Inside the swinging turret of a palletizing robot, motor cables branch left and right through a window in each of two hollow legs. They must not rub on the casting. This part carries them.

Datum: the swing axis, x forward, y left, z above the sole of the robot's base. The turret's own foot lies at z 285.

- Seat: a flat pad at z 413, 36 mm wide, from y −107 to 43, with M8 threads at x 210, y −67 and 3.
- Windows: 70 wide (x) and 52 high (z) with 25 mm corners, centred at x 210, z 436. The legs' outer faces lie about 260 right and 200 left.
- Tie points needed on both sides of each leg, out to y 500 and y −365, and one more at x 75, y −390 for a cable that goes to the rear.
- Bundles: up to 33 mm across; about 2 kg on the longer side, shaken at 1 g.
- It must go in with the turret already cast and machined. 400 a year.

One flat bar through both windows does the whole job, so it is laser-cut from 10 mm S235 and painted. Two separate brackets would need four threads in the casting, where this needs two.

The bar is 30 wide. At its height the window's rounded corners leave about 44, so it passes with 7 mm each side. Its top lies at z 423, and a 33 mm bundle on it reaches 456, under the window's roof at 462.

It runs from y −405 to 520. At the right end it turns back to x 50, which gives the rear cable its tie point. That tail can't pass a window, so the bar slides in from the right, long end first.

The left end overhangs its pad by 477. Bar and cables at 2 g give about 15 N m there; on a section modulus of 500 mm³ that is 30 MPa. Corners are rounded to 10. Two 9 mm holes take the M8 screws.

The model, in build123d:

```python
"""Cable rail."""

import math
from dataclasses import dataclass, replace
from functools import cache
from build123d import *

X, Y, Z = Vector(1, 0, 0), Vector(0, 1, 0), Vector(0, 0, 1)
ORIGIN = Vector(0, 0, 0)
CUT = Mode.SUBTRACT
PITCH = {4: 0.7, 5: 0.8, 6: 1, 8: 1.25, 10: 1.5, 12: 1.75, 16: 2, 20: 2.5}
TAP_DRILL = {4: 3.3, 5: 4.2, 6: 5, 8: 6.8, 10: 8.5, 12: 10.2, 16: 14, 20: 17.5}
CLEARANCE = {4: 4.5, 5: 5.5, 6: 6.6, 8: 9, 10: 11, 12: 13.5, 16: 17.5, 20: 22}
HEAD = {4: 7, 5: 8.5, 6: 10, 8: 13, 10: 16, 12: 18, 16: 24, 20: 30}
COUNTERBORE = {5: 10, 6: 11, 8: 15, 10: 18, 12: 20, 16: 26, 20: 36}
HEX_KEY = {4: 3, 5: 4, 6: 5, 8: 6, 10: 8, 12: 10, 16: 14, 20: 17}
DRILL_POINT = 0.3  # of the diameter, at 118 degrees
LEAD_IN = 1


def at(way, point=ORIGIN, toward=None):
    """The place at point whose z runs along way, and whose x runs along toward."""
    return Plane(point, x_dir=toward or (Y if abs(way.X) > 0.99 else X - way * way.X), z_dir=way).location


def turned_by(place, way):
    return (Location((0, 0, 0), place.orientation) * Pos(way)).position


def spots(way, centre, pairs):
    return [(at(way, centre) * Pos(u, v)).position for u, v in pairs]


@dataclass(frozen=True)
class Holes:
    """Like holes. way points out of the metal. kind: drill, blind, tap or ream. sink: (diameter, depth) of a counterbore; cone: diameter of a countersink;
    fine: the pitch of a fine thread; port: how far the tap drill goes on, into a grease room."""
    way: Vector
    points: list
    d: float
    depth: float
    kind: str = "drill"
    sink: tuple = None
    cone: float = 0
    fine: float = 0
    port: float = 0

    @property
    def pilot(self):
        """Diameter and depth of the drilled hole."""
        if self.kind == "tap":
            return self.d - self.fine if self.fine else TAP_DRILL[self.d], self.port or self.depth + 2 * PITCH[self.d]
        return (self.d - 0.2, self.depth + 2) if self.kind == "ream" else (self.d, self.depth)


@dataclass(frozen=True)
class Bore:
    """A machined round seat. way points out of the metal; below: how far under mouth its lead-in lies (None: it has none)."""
    way: Vector
    mouth: Vector
    d: float
    depth: float
    below: float = 0


@dataclass(frozen=True)
class Slot:
    """A dowel's hole beside another dowel or a pilot: it fits across, and leaves the dowel half the travel each way along."""
    way: Vector
    points: list
    along: Vector
    d: float
    depth: float
    travel: float = 4


@dataclass(frozen=True)
class Screws:
    """A set of screws. points lie where the tapped holes begin; way points to the heads, which bear grip further out."""
    way: Vector
    points: list
    size: int
    length: int
    grip: float
    head: str = "ISO4762"

    def moved(self, place):
        return replace(self, way=turned_by(place, self.way), points=[(place * Pos(p)).position for p in self.points])

    def tapped(self, through=0):
        return Holes(self.way, self.points, self.size, (through or self.length - self.grip) + 2 * PITCH[self.size], "tap")

    def passing(self, sunk=0, start=None):
        top = self.grip + sunk if start is None else start
        return Holes(self.way, [p + self.way * top for p in self.points], CLEARANCE[self.size], top,
                     sink=(COUNTERBORE[self.size], sunk) if sunk else None, cone=2.24 * self.size * (self.head == "ISO10642"))

    def threads(self):
        return [{"male": False, "d": self.size, "pitch": PITCH[self.size], "from": list(p), "to": list(p - self.way * self.tapped().depth)} for p in self.points]

    def fitted(self, *frames):
        return [frame * at(self.way, p + self.way * self.grip) * make_screw(self.head, self.size, self.length) for frame in frames for p in self.points]


FLOOR = Location()
CABLE_WINDOW_AT = Vector(210, 0, 436)
RAIL_W = 30
RAIL_T = 10
RAIL_Z = 413
RAIL_Y = (-390, 520)
RAIL_TAIL_X = 50
RAIL_PLACE = Pos(CABLE_WINDOW_AT.X, -32, RAIL_Z)
RAIL_SCREWS = Screws(Z, spots(Z, RAIL_PLACE.position, [(0, -35), (0, 35)]), 8, 25, RAIL_T, "ISO7380")


def prism(place, line, height, corner=0, mode=Mode.ADD, taper=0, edge=0):
    with BuildSketch(Plane(place)) as plan:
        Polygon(*line, align=None)
        if corner:
            fillet(plan.vertices(), corner)
    raise_from(plan.sketch, place, height, mode, taper, edge)


def raise_from(sketch, place, height, mode=Mode.ADD, taper=0, edge=0):
    way, face = Plane(place).z_dir * math.copysign(1, height), sketch.face()
    body = extrude(face if face.normal_at().dot(way) > 0 else -face, abs(height), taper=taper, mode=Mode.PRIVATE).solid()
    add(body.fillet(edge, body.faces().sort_by(Axis(ORIGIN, way))[-1].edges()) if edge else body, mode=mode)


def spin(line, place=FLOOR, mode=Mode.ADD, corner=0, only=None):
    """A closed line of (radius, z), revolved about the z of place. corner rounds all its corners, or only some."""
    with BuildSketch(Plane(place * Plane.XZ.location)) as half:
        Polygon(*line, align=None)
        if corner:
            fillet([v for v in half.vertices() if v.X > 0 and any(math.dist((v.X, v.Y), p) < 0.01 for p in only or line)], corner)
    revolve(half.sketch, Axis(place), mode=mode)


def cutter(line):
    return Solid.revolve(Face(Wire.make_polygon([(r, 0, -depth) for r, depth in line])), 360, Axis.Z)


def machine(*features):
    """Cuts bores, holes and slots."""
    for f in features:
        r = f.d / 2
        if isinstance(f, Slot):
            with BuildSketch(*[Plane(at(f.way, p, f.along)) for p in f.points]) as plan:
                SlotCenterToCenter(f.travel, f.d)
            extrude(plan.sketch, f.depth, dir=-f.way, mode=CUT)
            continue
        if isinstance(f, Bore):
            mouth = [(r, 0)] if f.below is None else [(r + LEAD_IN, 0)] * bool(f.below) + [(r + LEAD_IN, f.below), (r, f.below + LEAD_IN)]
            line, points = [(0, 0), *mouth, (r, f.depth), (0, f.depth)], [f.mouth]
        else:
            (small, deep), points = f.pilot, f.points
            mouth = [(f.sink[0] / 2, 0), (f.sink[0] / 2, f.sink[1]), (r, f.sink[1])] if f.sink else [(f.cone / 2, 0), (r, f.cone / 2 - r)] if f.cone else [(r, 0)]
            line = [(0, 0), *mouth, (r, f.depth)] + [(small / 2, f.depth), (small / 2, deep)] * (deep > f.depth) + [(0, deep + DRILL_POINT * small * (f.kind != "drill"))]
        with Locations(*[at(f.way, p) for p in points]):
            add(cutter(line), mode=CUT)


@cache
def make_screw(head, size, length):
    with BuildPart() as screw:
        r, tip = size / 2, [(0, -length), (size / 2 - 0.6, -length), (size / 2, 0.6 - length)]
        if head == "ISO4762":
            top, key = size, HEX_KEY[size]
            spin(tip + [(r, 0), (HEAD[size] / 2, 0), (HEAD[size] / 2, 0.9 * top), (HEAD[size] / 2 - 0.1 * top, top), (0, top)])
        elif head == "ISO7380":
            top, key = 0.55 * size, HEX_KEY[size] - 1
            spin(tip + [(r, 0), (1.75 * r, 0), (1.75 * r, 0.15 * top), (1.4 * r, 0.65 * top), (0.8 * r, top), (0, top)])
        else:
            top, key = 0, HEX_KEY[size] - 1
            spin(tip + [(r, -1.24 * r), (2.24 * r, 0), (0, 0)])
        with BuildSketch(Plane.XY.offset(top)):
            RegularPolygon(key / 2, 6, major_radius=False)
        extrude(amount=-0.4 * size, mode=CUT)
    return screw.part


x, (right, left), half = CABLE_WINDOW_AT.X, RAIL_Y, RAIL_W / 2
with BuildPart() as rail:
    prism(Pos(0, 0, RAIL_Z), [(x + half, left), (x - half, left), (x - half, right + half), (RAIL_TAIL_X, right + half), (RAIL_TAIL_X, right - half), (x + half, right - half)], RAIL_T, 10)
    machine(RAIL_SCREWS.passing())

result = rail.part
```
